- Supports a gearmotor's output shaft right beside its gear, in a finger drive of a prosthetic hand.
- Datum: gear-side face of the aluminium motor plate, on the shaft's axis.
- Plate: 4 mm thick, with a reamed 5 mm hole right through. The gearhead's pilot fills the last 1 mm of it from the far side.
- Shaft: steel, 2.98 mm in diameter.
- Gear: its face runs 0.4 mm from the plate, and the middle of its teeth lies 1.9 mm from it.
- Two sunk screw seats of 3.2 mm stand 4.75 mm either side of the axis.
- Load: 65 N sideways from the teeth at peak, 26 rpm, both ways.
- Greased, under a cover; 60 a year.

This bearing has to share a hole with the motor's pilot and fit behind a gear that almost touches the plate. A ball bearing on a 3 mm shaft would need a larger hole. At 26 rpm a plain bush of phosphor bronze is enough.

The body is 2.8 mm long, which stops 0.2 mm short of the pilot. With its flange, the bore is 3.1 mm long: 65/(3 × 3.1) = 7 MPa. Even if the gear's overhang doubles the load, that is 14 MPa.

The flange sets the depth. It is 0.3 mm thick, leaving 0.1 mm to the gear, and 6 mm across, leaving 0.15 mm to each screw seat. The outside is 4.98 mm, so retaining compound holds it without squeezing the 3.01 mm bore. Outside and bore are finished in one holding, to keep them in line.

The part in CadQuery (millimetres):

```python
"""Shaft bush."""

import cadquery as cq

BOND = 0.02
FLEXION_MOTOR_PILOT, FLEXION_MOTOR_SHAFT = 5, 3
SHAFT_BUSH_LENGTH, SHAFT_BUSH_FLANGE = 2.8, (6, 0.3)  # carries the pinion's side load into the housing


def make_shaft_bush():
    """A flanged bush, whose shoulder is at z = 0."""
    diameter, thickness = SHAFT_BUSH_FLANGE
    flange = cq.Workplane("XY").circle(diameter / 2).extrude(-thickness)
    return (
        cq.Workplane("XY")
        .circle((FLEXION_MOTOR_PILOT - BOND) / 2)
        .extrude(SHAFT_BUSH_LENGTH)
        .faces(">Z")
        .edges()
        .chamfer(0.2)
        .union(flange)
        .faces(">Z")
        .workplane(origin=(0, 0, 0))
        .hole(FLEXION_MOTOR_SHAFT + 0.01)
    )


result = make_shaft_bush()
```
